- Ties a roller chain to the end of a rod in a lift column. Datum: the rod's axis, at its end face.
- Rod: 16 mm square steel, with an M6 thread 19 mm deep in its end. The anchor must not turn on it.
- Chain: 06B-1, 13.2 mm wide over its pins, with plates 8.2 mm high. It runs parallel to the rod and passes through the anchor both ways.
- Pin: 3.28 mm thick and square to the chain. It lies 13.6 mm to the side of the rod's axis and 8 mm beyond its end. Between its head and its clip there are 20.2 mm.
- Load: 1,230 N along the chain, 2,450 N at peak, pulling the anchor off the rod or onto it.
- Greased, out of sight. The yearly need is 2,000.

The pin's grip sets the width at 20 mm. A 14 mm slot for the chain leaves 0.4 mm beside it and two cheeks of 3 mm. At peak the pin presses them with 2,450 / (2 x 3 x 3.28) = 124 N/mm², which plain steel bears. Free-cutting bar suits a small block made wholly by milling and drilling.

A groove 2 mm deep and 16.1 mm wide sits over the rod's end and stops turning, so one M6 screw is enough.

That screw carries more than the chain's pull, because the pull is off its axis. The block tips about its edge 7 mm behind the screw: 2,450 x (13.6 + 7) / 7 = 7.2 kN at peak, or 360 N/mm² in an M6. A class 8.8 screw bears it. The slot's root lies 2 mm behind the chain's plates.

CAD program (CadQuery, mm):

```python
"""Chain anchor. Screwed to a rod's end, which its groove clocks; its fork takes one pin of the chain.

The origin lies on the rod's axis at the height of that pin, 8 mm beyond the rod's end face; the rod lies toward +z, the chain toward +y.
"""

import math
import cadquery as cq

CLEAR = {3: 3.4, 4: 4.5, 5: 5.5, 6: 6.6, 8: 9.0, 10: 11.0}  # ISO 273 medium
LEAD_IN = 0.5

CHAIN_PITCH = 9.525
SPROCKET_TEETH = 14
CHAIN_R = CHAIN_PITCH / 2 / math.sin(math.pi / SPROCKET_TEETH)
ROD_W, ROD_OFFSET, ROD_SOCKET, ANCHOR_H = 16, 35, 2, 20  # ROD_OFFSET runs from the rod's axis to that of the chain's sprockets; ROD_SOCKET is the depth of the groove
ANCHOR_W, ANCHOR_FORK, ANCHOR_ROOT, ANCHOR_GROOVE = 20, 14, 7.5, ROD_W + 0.1
ANCHOR_REACH = ROD_OFFSET - CHAIN_R
ANCHOR_Y = (-7, 18)

fork = (
    cq.Workplane("XY", origin=(0, ANCHOR_ROOT, 0))
    .box(ANCHOR_FORK, 30, 2 * ANCHOR_H, centered=(True, False, True))
    .edges("|Z")
    .fillet(4.2)
)

half, top = ANCHOR_GROOVE / 2, ANCHOR_H / 2
side = [(half, top - ROD_SOCKET), (half, top - LEAD_IN), (half + LEAD_IN, top)]
groove = (
    cq.Workplane("XZ")
    .polyline(side + [(-x, z) for x, z in side[::-1]])
    .close()
    .extrude(ANCHOR_W, both=True)
)

screw_hole = cq.Workplane("XY").circle(CLEAR[6] / 2).extrude(ANCHOR_H, both=True)
pin_hole = cq.Workplane("YZ").center(ANCHOR_REACH, 0).circle(3.3 / 2).extrude(ANCHOR_W, both=True)

anchor = (
    cq.Workplane("XY", origin=(0, ANCHOR_Y[0], 0))
    .box(ANCHOR_W, ANCHOR_Y[1] - ANCHOR_Y[0], ANCHOR_H, centered=(True, False, True))
    .cut(fork)
    .cut(groove)
    .cut(screw_hole)
    .cut(pin_hole)
)

result = anchor
```
